The four-stroke engine of our backpack blower is filled with oil through an M20 x 2.5 neck with a flat, 30 mm face. Design the closure for it.

Take the neck's axis and face as datum. A flat rubber gasket, 16.5 x 28 x 2 mm, lies on the face and should end up about 1.7 mm thick. The thread in the neck is 18 mm deep. Round the neck stands a rubber cup that leaves a clear circle of 36 mm.

Users open it by hand, often with gloves on, to check and change the oil. The oil and the neck reach 120 °C. Quantity: 30,000 a year.

Hot oil at 120 °C rules out PP; unfilled nylon, PA6, withstands it in a heat-stabilised grade and is tough enough for a thread that is used often. The cap is injection moulded.

A 32 mm head covers the 28 mm gasket and stays inside the 36 mm circle. Under it a spigot reaches 12 mm down, with 2.5 turns of thread, 19.8 mm across. The spigot is hollow, with a wall of 2.3 mm, because a solid plug would sink and warp as it cools. The thread forms in a loose sleeve that leaves the mould with the cap and is then screwed off, so no parting line crosses the flanks.

There is no room for fingers round the head. A bar across it, 30 mm long, 4.4 mm thick and 9 mm high, gives a gloved thumb and finger something to turn.

The part in CadQuery (millimetres):

```python
"""Oil cap. z = 0 is the head's underside, 1.7 mm above the neck's face; z points out of the neck."""

import math
import cadquery as cq

OIL_THREAD, OIL_PITCH, OIL_TURNS, OIL_SPIGOT = 20, 2.5, 2.5, 12  # the engine's M20 x 2.5 filler


def coarse_thread(root, crest, land, z, pitch, turns):
    """A ridge with 30 degree flanks, that winds up from z."""
    wide = land / 2 + abs(crest - root) * math.tan(math.radians(30))
    helix = cq.Wire.makeHelix(pitch, pitch * turns, root)
    return (
        cq.Workplane("XZ")
        .polyline([(root, -wide), (crest, -land / 2), (crest, land / 2), (root, wide)])
        .close()
        .sweep(helix, isFrenet=True)
        .translate((0, 0, z))
    )


r = OIL_THREAD / 2
cap = (
    cq.Workplane("XZ")
    .polyline([(6.2, -OIL_SPIGOT), (r - 1.5, -OIL_SPIGOT), (r - 1.5, 0), (16, 0), (15.8, 4), (0, 4), (0, 1), (6, 1)])
    .close()
    .revolve(360, (0, 0, 0), (0, 1, 0))
    .faces(">Z")
    .edges()
    .fillet(1.5)
)
thread = coarse_thread(r - 1.7, r - 0.1, 0.35, 1.5 - OIL_SPIGOT, OIL_PITCH, OIL_TURNS)
grip = (
    cq.Workplane("XY", origin=(0, 0, 3))
    .placeSketch(cq.Sketch().rect(4.4, 30).vertices().fillet(2))
    .extrude(10, taper=2)
    .faces(">Z")
    .edges()
    .fillet(1)
)

result = cap.union(thread).union(grip)
```
